This panel closes the right front of a power shelf and holds two output sockets against the push of their plugs, up to 60 N at a time and 19 mm above the shelf's underside. With x from a guide wall's right face, y from the shelf's front edge and z from its underside, the sockets are 41 mm wide, centred at x = 22.2 and 63.2, span z = 5 to 37.6 and reach back to a circuit board whose rear face is at y = 37.4, with a screw through it into each socket at z = 8.3. The visible face lies at y = −4 and spans x = −3.3 to 88.2; behind it there is room from the guide wall to a side wall at x = 86, between a floor at z = 1 and a cover at z = 42.6. Two M3 screws come up through the floor at x = 12.2 and 73.2, y = 20. We need 20,000 a year.

I fold one strip of 1 mm galvanised steel into a face, a floor and a lip behind the circuit board. The plugs' push goes through socket and board into the lip, then down to the floor screws, so the sockets can't be pushed back into the shelf. The plugs push 19 − 1.5 = 17.5 mm above the floor's middle. If the lip alone takes all 60 N at that height, and spreads it over one socket's width, the bend sees 1050 / (41 × 1² / 6) = 154 MPa, still below the 200 MPa or so at which mild steel yields.

The face has one opening of 82.4 × 33 mm for both sockets, with 0.2 mm of play round them. A flange along the top stiffens the face. Behind the face the sheet narrows to 83 mm to pass between the walls.

Drawn collars give the M3 screws 2 mm of thread. A progressive die makes the panel, and it is painted grey.

CAD program (CadQuery, mm):

```python
"""Load panel. The lip behind the load board takes the plugs' push.
x = 0 is the shelf's middle; the guide wall's right face is at x = 132.8."""

import cadquery as cq

WIDTH, DEPTH, HEIGHT, T = 442, 310, 43.6, 1
SIDE = WIDTH / 2
COLLAR = 1
MODULE_W = 105
MODULE_PLAY = 0.3
DIVIDER_T = 4
BAY_PITCH = MODULE_W + 2 * MODULE_PLAY + DIVIDER_T
DIVIDERS = [-198 + i * BAY_PITCH for i in range(4)]
FACE_Y = -4
POWER_T = 2.4
LOAD_SOCKETS = (155, 196)
LOAD_SOCKET_W = 41
LOAD_SOCKET_Z = (5, 37.6)
LOAD_BOARD_X = (135.5, 215.5)
LOAD_BOARD_Y = 35
LOAD_SCREWS_Z = (8.3, 34)
LOAD_BACK = LOAD_BOARD_Y + POWER_T
PANEL_X, PANEL_SCREWS, PANEL_EYE = (129.5, SIDE), [(145, 20), (206, 20)], 6.4


def block(x, y, z):
    return cq.Workplane("XY").box(x[1] - x[0], y[1] - y[0], z[1] - z[0], centered=False).translate((x[0], y[0], z[0]))


def collar(body, points, z, thread):
    """A drawn and tapped collar that rises from a face."""
    boss = cq.Workplane("XY", origin=(0, 0, z)).pushPoints(points).circle((thread + T) / 2).extrude(COLLAR)
    bore = cq.Workplane("XY", origin=(0, 0, z + COLLAR)).pushPoints(points).circle(thread / 2).extrude(-(COLLAR + T))
    return body.union(boss).cut(bore)


front, back, floor, roof = FACE_Y, LOAD_BACK + T, T, HEIGHT - T - 0.3
eyes = [(x, LOAD_SCREWS_Z[0]) for x in LOAD_SOCKETS]

panel = (
    cq.Workplane("YZ", origin=(PANEL_X[0], 0, 0))
    .moveTo(8, roof)
    .lineTo(front + 2 * T, roof)
    .tangentArcPoint((-2 * T, -2 * T))
    .lineTo(front, floor + 2 * T)
    .tangentArcPoint((2 * T, -2 * T))
    .lineTo(back - 2 * T, floor)
    .tangentArcPoint((2 * T, 2 * T))
    .lineTo(back, LOAD_SCREWS_Z[0])
    .lineTo(back - T, LOAD_SCREWS_Z[0])
    .lineTo(back - T, floor + 2 * T)
    .tangentArcPoint((-T, -T))
    .lineTo(front + 2 * T, floor + T)
    .tangentArcPoint((-T, T))
    .lineTo(front + T, roof - 2 * T)
    .tangentArcPoint((T, T))
    .lineTo(8, roof - T)
    .close()
    .extrude(PANEL_X[1] - PANEL_X[0])
)

lip = cq.Workplane("XZ", origin=(0, LOAD_BACK, 0)).pushPoints(eyes)
panel = panel.union(lip.circle(PANEL_EYE / 2).extrude(-T))
panel = panel.cut(block((PANEL_X[0], DIVIDERS[3] + DIVIDER_T / 2 + 0.5), (-0.3, DEPTH), (0, HEIGHT)))
panel = panel.cut(block((LOAD_BOARD_X[1] + 0.8, SIDE), (-0.3, DEPTH), (0, HEIGHT)))

window = (
    cq.Sketch()
    .rect(2 * LOAD_SOCKET_W + 0.4, LOAD_SOCKET_Z[1] - LOAD_SOCKET_Z[0] + 0.4)
    .vertices()
    .fillet(1.5)
)
panel = panel.cut(
    cq.Workplane("XZ", origin=(sum(LOAD_SOCKETS) / 2, FACE_Y, sum(LOAD_SOCKET_Z) / 2))
    .placeSketch(window)
    .extrude(-T)
)
panel = panel.cut(
    cq.Workplane("XZ", origin=(0, LOAD_BACK, 0)).pushPoints(eyes).circle(3.3 / 2).extrude(-T)
)
panel = collar(panel, PANEL_SCREWS, 2 * T, 3)

result = panel
```
